Lifted from the pool by its handle, the robot hangs with one end down, and the water in its hull must run out there. While the pump works, the same opening has to stay shut, or water gets past the filter. No spring and no motor, please: the water should do it.

Take the rod that carries the flap as datum. It is 3 mm thick and horizontal. The port below it is 44 mm wide and runs from 6.75 to 14.25 mm under the axis, in a flat seat level with the axis. Round the rod the hull has a groove, 6.6 mm across and 46.8 mm long. Rollers of 10 mm turn on the same rod, 39 mm to each side, in pockets that end 15 mm below it. Suction is at most 0.05 bar. 60,000 a year.

A plate that hangs from the rod does both jobs. Suction draws it onto the seat, with no more than 0.005 N/mm² × 330 mm² = 1.7 N over the port, and outflowing water swings it away.

The plate is 2 mm thick and 17 mm high, so it covers the port with 2.75 mm to spare below. At the top it is 46 mm wide, to fit between the rollers. From 6.5 mm under the axis it widens to 92 mm and passes beneath them, over the lower ends of their pockets.

The knuckle is 5.8 mm across, which leaves 0.4 mm all round in the groove. Its 3.4 mm bore swings loosely on the rod, because a flap that sticks is useless. Over the middle 28 mm the knuckle is cut open at the back, so only its ends are full bearings.

ABS is injection moulded, with two slides for the bore. Five small pads stand on the outer face.

CAD program (CadQuery, mm):

```python
"""Drain flap. Hangs on the rollers' rod, which lies along x; z points outward."""

import cadquery as cq

DRAIN_W = 92
DRAIN_H = 17
KNUCKLE_L = 46

flap = (
    cq.Workplane("XY", origin=(0, -DRAIN_H / 2 - 3.25, 0))
    .rect(DRAIN_W, DRAIN_H - 6.5)
    .extrude(2)
    .edges("|Z")
    .fillet(2)
)
tongue = (
    cq.Workplane("XY", origin=(0, -DRAIN_H / 2 - 0.5, 0))
    .rect(KNUCKLE_L, DRAIN_H - 1)
    .extrude(2)
)
knuckle = cq.Workplane("YZ", origin=(-KNUCKLE_L / 2, 0, 0)).circle(5.8 / 2).extrude(KNUCKLE_L)
ribs = (
    cq.Workplane("XY", origin=(0, 3.5 - DRAIN_H, 2))
    .rarray(16, 1, 5, 1)
    .rect(8, 4)
    .extrude(1)
)
bore = cq.Workplane("YZ", origin=(-KNUCKLE_L / 2, 0, 0)).circle(3.4 / 2).extrude(KNUCKLE_L)
gap = cq.Workplane("XY", origin=(0, 0, -4)).rect(28, 8).extrude(4)

result = flap.union(tongue).union(knuckle).union(ribs).cut(bore).cut(gap)
```
